Between the front and rear contact decks of a transfer switch, hot arc gas from one pole must not reach the next pole's copper. We need a partition for each of the three spaces between poles.

The decks' facing surfaces are 72 mm apart. Take sizes from the plane midway between them and from the switch's centre line. Both decks have pockets 2.5 mm wide, 21 high and 4.5 deep, centred at heights ±32. The front deck is lowered on last.

Beyond height ±70 the deck bodies end, but fins 5 mm thick go on to ±98 on both decks. The nearest fin face is 8.5 mm to the left of the partition. Live links pass at height -84, the nearer one 15 mm away.

Two sleeved bundles of measuring leads cross at height 84, 16 mm to each side of the mid-plane; each needs an 8 mm way.

It carries no load. Poles are at 400 V, the air is 50 °C or warmer, and it must not feed a flame. 4,500 a year.

Nothing loads this part, so a flat sheet is enough. It is die-cut from 2 mm flame-retardant polycarbonate, which insulates and needs no mould.

The sheet is 71.4 mm wide between the decks, 0.3 mm short of each. Four tabs, 20 mm high and 4 mm long, stand in the pockets. They keep it from falling over while the front deck comes down. With 0.5 mm of play in the pockets it can still lean by 7°, which is 10 mm at the front tabs, so these are guided in by hand, by the ears. Then the decks trap it without screws.

Above and below the deck bodies the sheet widens by 12 mm on each side. These ears run 11.7 mm alongside the decks' fins, so gas moving straight across meets one or the other. They end at ±98, level with the fins.

Two 8 mm holes at height 84 carry the lead bundles and keep the two sources' leads apart. The outer corners have a radius of 1.5 mm. At the roots of the tabs that is too much: where the pocket begins, 0.3 mm from the sheet's edge, such radii make a tab 21.2 mm high, and they catch on the 21 mm pocket. So all inner corners have a radius of 0.5 mm, which leaves the tab 20.1 mm high there.

CAD program (OpenSCAD, mm):

```openscad
// Pole barrier. x runs out from the wall. Its tabs stand in both decks, and its ears overlap their fins.

$fn = 96;

eps = 0.01;

SLIP = 0.3;
LOOSE = 0.5;
DECKS = [240, 108];  // terminal planes of source I and source II
LINK_V = 84;
DECK_V = 70;
DECK_H = 30;
FIN_V = 98;
RIB_V = 32;

BARRIER_THICK = 2;
BARRIER_EAR = 12;
BARRIER_TAB = 20;
BARRIER_REACH = 4;
BARRIER_CORNER = 1.5;
BARRIER_ROOT = 0.5;  // inner corners, small enough for the tabs to enter their pockets
BARRIER_H = (DECKS[0] + DECKS[1]) / 2;
LEAD_WAYS_H = [DECKS[0] - DECK_H - 20, DECKS[1] + DECK_H + 20];
LEAD_WAY = 8;

function reversed(points) = [for (i = [len(points) - 1 : -1 : 0]) points[i]];

function both_sides(edge) = concat(edge, [for (p = reversed(edge)) [p[0], -p[1]]]);

function barrier_corners() =
    let (
        face = (DECKS[0] - DECKS[1]) / 2 - DECK_H - SLIP,
        edge = DECK_V + LOOSE,
        low = RIB_V - BARRIER_TAB / 2,
        high = RIB_V + BARRIER_TAB / 2,
        side = [
            [face, low],
            [face + BARRIER_REACH, low],
            [face + BARRIER_REACH, high],
            [face, high],
            [face, edge],
            [face + BARRIER_EAR, edge],
            [face + BARRIER_EAR, FIN_V]
        ]
    )
    both_sides(concat(side, [for (p = reversed(side)) [-p[0], p[1]]]));

BARRIER_HOLES = [for (h = LEAD_WAYS_H) [h - BARRIER_H, LINK_V]];

// Rounds the outer corners, then the inner ones.
module round_corners(outer, inner) {
    offset(r = -inner) offset(delta = inner)
        offset(r = outer) offset(delta = -outer)
            children();
}

difference() {
    linear_extrude(height = BARRIER_THICK)
        round_corners(BARRIER_CORNER, BARRIER_ROOT)
            polygon(barrier_corners());

    for (place = BARRIER_HOLES)
        translate([place[0], place[1], -eps])
            cylinder(d = LEAD_WAY, h = BARRIER_THICK + 2 * eps);
}
```
